Squeezing a tab on each side of a toy robot frees its hinged arch. The tab must latch again by itself as the arch closes.

Measure u along the tab and z outward from the robot's mid-plane, in mm.

- Chassis: a slot 2.34 along u and 4.34 wide, from u −0.57, takes the root between z 6.2 and 9. Close walls continue round the tab to z 13.
- Arch: a wall from z 14.4 to 16 has a slot from u −13.9 to −11, 4.4 wide. The arch opens towards −u.
- Lifting the robot by its head pulls each latch with 10 N along −u.
- A child's finger works it, thousands of times.
- No separate spring or pivot.
- 200,000 a year.

With no pivot or spring allowed, the tab has to bend. I mould it in acetal, which tolerates repeated flexing, as a rocker on a thin stalk.

The stalk is 1.2 mm thick, 4.4 mm wide and 8.4 mm long, from the root at z 9 to the middle barrel at z 17.4. Rocking it 8.5° strains it by 0.148 × 1.2 / (2 × 8.4) = 1.1%. The hook, 11.5 mm from the stalk, rises 11.5 × sin 8.5° = 1.7 mm and clears its 1 mm catch. At 2,700 MPa stiffness, the finger needs about 4.0 N on the grip, 7.5 mm behind the stalk.

When the robot is lifted, the stalk leans on the chassis wall up to z 13. The 10 N pulls 1.9 mm below the stalk's top: 19 N mm / 1.06 mm³ = 18 MPa there. At the wall's edge, 2.5 mm below the pull, it is 25 N mm / 1.06 mm³ = 24 MPa, and an estimated 30 MPa at the root before the stalk touches the wall.

A ramp on the hook lets the closing arch push it aside. The root is thickened to 2.4 mm, with crush ribs to hold it in its slot. Of its three cross barrels, the one behind the stalk gives the finger its grip.

The part in OpenSCAD (millimetres):

```openscad
// Release tab. X along the tab, Y out of the robot. Squeezing the grip rocks it on its stalk and lifts the hook.

$fn = 96;

FINE = 0.6;  // degrees: deep walls, ribs and bores
CRUSH = 0.07;  // crush ribs bring a press fit to 0.2, twice what a moulding strays
CRUSH_D = 0.6;
LEG_OUT = 16;
TAB_NOSE = 15.5;
TAB_Z = 19.5;
TAB_W = 4.4;
TAB_ROOT = [6.2, 9];
TAB_HOOK = 11.5;
TAB_CATCH = 1;
TAB_STALK = 1.2;

BARREL_D = 4.4;
BARREL_H = 4;  // to each side of the middle
BARREL_R = 0.8;  // rounding of the ends

module oblong(x0, x1, y0, y1) {
    translate([x0, y0]) square([x1 - x0, y1 - y0]);
}

module outline() {
    oblong(-TAB_NOSE, 8, TAB_Z - 1.2, TAB_Z + 1.2);
    oblong(-TAB_STALK / 2, TAB_STALK / 2, TAB_ROOT[1], TAB_Z);
    oblong(-TAB_STALK / 2, 1.5 * TAB_STALK, TAB_ROOT[0], TAB_ROOT[1]);
}

module barbs() {
    for (way = [1, -1])
        translate([TAB_STALK / 2 + way * (TAB_STALK + CRUSH - CRUSH_D / 2), (TAB_ROOT[0] + TAB_ROOT[1]) / 2])
            circle(d = CRUSH_D);
}

// the closing arch rides under its ramp
module hook() {
    translate([-TAB_HOOK, LEG_OUT - TAB_CATCH])
        polygon([[0, 0], [0, 4], [-2.6, 4], [-2.6, 1.4], [-0.8, 0]]);
}

// Widest in the middle, narrowing to both rounded ends by the draft.
module barrel() {
    steps = 16;
    z = BARREL_H - BARREL_R;
    x = BARREL_D / 2 - z * tan(FINE) - BARREL_R / cos(FINE);
    arc = [for (i = [0:steps])
        let (a = FINE + (90 - FINE) * i / steps)
        [x + BARREL_R * cos(a), z + BARREL_R * sin(a)]];
    rotate_extrude()
        polygon(concat(
            [[0, -BARREL_H]],
            [for (i = [steps:-1:0]) [arc[i][0], -arc[i][1]]],
            [[BARREL_D / 2, 0]],
            arc,
            [[0, BARREL_H]]
        ));
}

union() {
    linear_extrude(TAB_W, center = true) {
        outline();
        barbs();
    }
    linear_extrude(TAB_W - 2 * 0.8, center = true) hook();
    for (x = [-TAB_NOSE, 0, 7.5])
        translate([x, TAB_Z, 0]) barrel();
}
```
